- Mounts a small servo motor in the fork of a robot's forearm and lets its belt be tensioned. Datum: motor axis in its middle position; x along the forearm.
- Motor: 60 mm square, 1.3 kg; spigot 50 mm, four 5.5 mm holes on a 70 circle in a flange 8 mm thick. A pulley begins 10 mm in front of the flange.
- Fork: a milled pocket 78 mm along x and 111 mm across, with M5 threads at (±22, ±48). The motor hangs through an opening 66 mm along x, from 33 mm below to 41 above the axis.
- Adjustment: at least 2.5 mm either way along x.
- Belt pull from the motor's 1.9 N m peak: 100 N, plus tension.
- Inside a closed cover, some grease.
- 600 a year, two in each arm.

The motor must slide along the forearm and then stay put, so a flat plate with slots does the job. Steel 5 mm thick gives the M5 motor screws one diameter of thread and leaves 5 mm before the pulley.

The plate measures 68 x 110 mm. Across the forearm it has 0.5 mm on either side in the pocket, and does not touch it: the M5 screws, with 0.25 mm on either side in their slots, guide the plate as it slides. Along the forearm there are 5 mm on either side.

Four slots, 5.5 wide and 11 long, let an M5 screw move 3 mm each way. The motor's 60 mm body then just uses the 66 mm opening.

A 50.4 mm hole clears the spigot. Outline, slots and holes are laser cut together, the motor's four holes are then tapped in a jig, and the plate is zinc plated.

The part in build123d (millimetres):

```python
"""Wrist motor plate."""

import math
from collections import namedtuple
from build123d import *

STOCK = 3  # on every cast face that is machined
PITCH = {3: 0.5, 4: 0.7, 5: 0.8, 6: 1, 8: 1.25, 10: 1.5, 12: 1.75, 20: 1.5, 40: 1.5}
CLEAR = {3: 3.4, 4: 4.5, 5: 5.5, 6: 6.6, 8: 9, 10: 11, 12: 13.5}
SLOT_ROOM = 0.5  # a dowel that clocks enters a slot, which points at the pilot or pin that locates, and has this much room either way
CORD_DEPTH = 1.6
CORD_ROOM = 2.8
Motor = namedtuple("Motor", "frame length spigot pcd screw shaft shoulder reach key end_screw")
ROLL_MOTOR = Motor(60, 150, 50, 70, 5, 14, 10, 30, 5, 5)
WRIST_MOTOR = ROLL_MOTOR._replace(length=125)


def way(side):
    return Vector(*[int(side[0] + "1") * (side[1] == axis) for axis in "XYZ"])


def point(side, level, u=0, v=0):
    return Vector({"X": (level, u, v), "Y": (u, level, v), "Z": (u, v, level)}[side[1]])


def seat(side, level, u=0, v=0):
    """The place of a part whose own z axis looks toward that side."""
    return Location(Plane(point(side, level, u, v), x_dir=point(side, 0, 1, 0), z_dir=way(side)))


def polar(radius, angle, at=(0, 0)):
    return at[0] + radius * math.cos(math.radians(angle)), at[1] + radius * math.sin(math.radians(angle))


def ring(pcd, count, start=0, at=(0, 0)):
    return [polar(pcd / 2, start + k * 360 / count, at) for k in range(count)]


def grid(us, vs):
    return [(u, v) for u in us for v in vs]


def motor_holes(motor, at=(0, 0)):
    return ring(motor.pcd, 4, 45, at)


def box(u0, u1, v0, v1, radius=0):
    return [(u0, v0, radius), (u1, v0, radius), (u1, v1, radius), (u0, v1, radius)]


def bar(u, v, half_u, half_v):
    """An oblong with round ends."""
    return box(u - half_u, u + half_u, v - half_v, v + half_v, min(half_u, half_v))


def contour(corners, place):
    """The face inside corners (u, v, radius); a single corner is a circle. place turns (u, v) into a point."""
    if len(corners) == 1:
        u, v, radius = corners[0]
        return Face(Wire([Edge.make_circle(radius, Plane(place(u, v), x_dir=place(1, 0) - place(0, 0), z_dir=(place(1, 0) - place(0, 0)).cross(place(0, 1) - place(0, 0))))]))
    spots, turns, edges = [place(*c[:2]) for c in corners], [], []
    for k, (corner, spot) in enumerate(zip(corners, spots)):
        radius = corner[2] if len(corner) > 2 else 0
        back, ahead = (spots[k - 1] - spot).normalized(), (spots[(k + 1) % len(spots)] - spot).normalized()
        half = math.radians(back.get_angle(ahead)) / 2
        run = radius / math.tan(half)
        turns.append((spot + back * run, spot + (back + ahead).normalized() * (radius / math.sin(half) - radius), spot + ahead * run) if radius else (spot,))
    for turn, following in zip(turns, turns[1:] + turns[:1]):
        if len(turn) == 3:
            edges.append(Edge.make_three_point_arc(*turn))
        if (turn[-1] - following[0]).length > 1e-6:
            edges.append(Edge.make_line(turn[-1], following[0]))
    return Face(Wire(edges))


def outline(axis, level, corners):
    return contour(corners, lambda u, v: point("+" + axis, level, u, v))


def pad(axis, start, end, corners, draft=0, edge=0, mode=Mode.ADD):
    """Extrudes an outline from one level to another, with draft and a rounded far edge."""
    plane = Plane(seat("-+"[end > start] + axis, start))
    flat = [(*tuple(plane.to_local_coords(point("+" + axis, start, u, v)))[:2], *radius) for u, v, *radius in corners]
    clockwise = sum(a[0] * b[1] - a[1] * b[0] for a, b in zip(flat, flat[1:] + flat[:1])) < 0
    with BuildPart() as feature:
        extrude(contour(flat[::-1] if clockwise else flat, Vector), amount=abs(end - start), dir=(0, 0, 1), taper=draft)
        if edge:
            fillet(feature.faces().sort_by(Axis.Z)[-1].edges(), edge)
    add(plane * feature.part, mode=mode)


Facing = namedtuple("Facing", "side level bounds")
Pocket = namedtuple("Pocket", "side mouth floor bounds radius")
Bore = namedtuple("Bore", "side mouth floor d cored at lead", defaults=(0, (0, 0), 0.8))  # an H7 seat; without a lead-in, a plain recess
Drill = namedtuple("Drill", "side mouth floor d points kind", defaults=("through",))  # or "flat", "ream"
Slot = namedtuple("Slot", "side mouth floor d at centre")  # for a dowel; it points at the centre
Tap = namedtuple("Tap", "side mouth depth m points through", defaults=(False,))
SlantTap = namedtuple("SlantTap", "place depth m")
FaceGroove = namedtuple("FaceGroove", "side level bore")  # for an O-ring


def on_slot(f, out, across):
    """The point so far outward from the middle of a slot, and so far to its side."""
    heading = math.degrees(math.atan2(f.at[1] - f.centre[1], f.at[0] - f.centre[0]))
    return polar(across, heading + 90, polar(out, heading, f.at))


def cutters(f):
    """The solids that one machined feature takes away."""
    if isinstance(f, Facing):
        return [Solid.extrude(outline(f.side[1], f.level, box(*f.bounds)), way(f.side) * (STOCK + 2))]
    if isinstance(f, Pocket):
        return [Solid.extrude(outline(f.side[1], f.floor, box(*f.bounds, f.radius)), way(f.side) * abs(f.mouth - f.floor))]
    if isinstance(f, Slot):
        r = f.d / 2
        corners = [(*on_slot(f, out, across), r) for out, across, _ in bar(0, 0, r + SLOT_ROOM, r)]
        return [Solid.extrude(outline(f.side[1], f.floor, corners), way(f.side) * abs(f.mouth - f.floor))]
    if isinstance(f, SlantTap):
        return [f.place * cutters(Tap("+Z", 0, f.depth, f.m, [(0, 0)]))[0]]
    if isinstance(f, FaceGroove):
        return [seat(f.side, f.level) * Solid.revolve(contour(box(f.bore / 2, f.bore / 2 + CORD_ROOM, -CORD_DEPTH, 0), lambda r, z: Vector(r, 0, z)), 360, Axis.Z)]
    if isinstance(f, Bore):
        r, depth = f.d / 2, abs(f.mouth - f.floor)
        profile, places = [(r, -depth), (r, -f.lead), (r + f.lead, 0)] if f.lead else [(r, -depth), (r, 0)], [f.at]
    elif isinstance(f, Drill):
        profile, places = [(f.d / 2, -abs(f.mouth - f.floor)), (f.d / 2, 0)], f.points
    else:
        run_out = [] if f.through else [(tap_drill(f.m) / 2, -f.depth - 3 * PITCH[f.m]), (tap_drill(f.m) / 2, -f.depth)]
        profile, places = [*run_out, (f.m / 2, -f.depth), (f.m / 2, 0)], f.points
    hole = Solid.revolve(contour([(0, profile[0][1]), *profile, (0, 0)], lambda r, z: Vector(r, 0, z)), 360, Axis.Z)
    return [seat(f.side, f.mouth, u, v) * hole for u, v in places]


def machine(features):
    """Cuts the faces and bores, and then the holes, from the part that is being built."""
    for kinds in ((Facing, Pocket), (Bore, FaceGroove), (Drill, Slot), (Tap, SlantTap)):
        if solids := [solid for f in features if isinstance(f, kinds) for solid in cutters(f)]:
            add(solids, mode=Mode.SUBTRACT)


def tap_drill(m):
    return round(m - PITCH[m] + 0.01, 1)


PLATE = 5  # motor plates
WRIST_PLATE_HOLES = grid((-22, 22), (-48, 48))


def holes(d, points, thick):
    machine([Drill("+Z", thick, 0, d, points)])


def window(corners, thick):
    pad("Z", 0, thick, corners, mode=Mode.SUBTRACT)


with BuildPart() as plate:
    pad("Z", 0, PLATE, box(-34, 34, -55, 55, 6))
    holes(WRIST_MOTOR.spigot + 0.4, [(0, 0)], PLATE)
    holes(5, motor_holes(WRIST_MOTOR), PLATE)
    for u, v in WRIST_PLATE_HOLES:  # slots to tension the belt
        window(bar(u, v, 5.5, CLEAR[5] / 2), PLATE)

result = plate.part
```
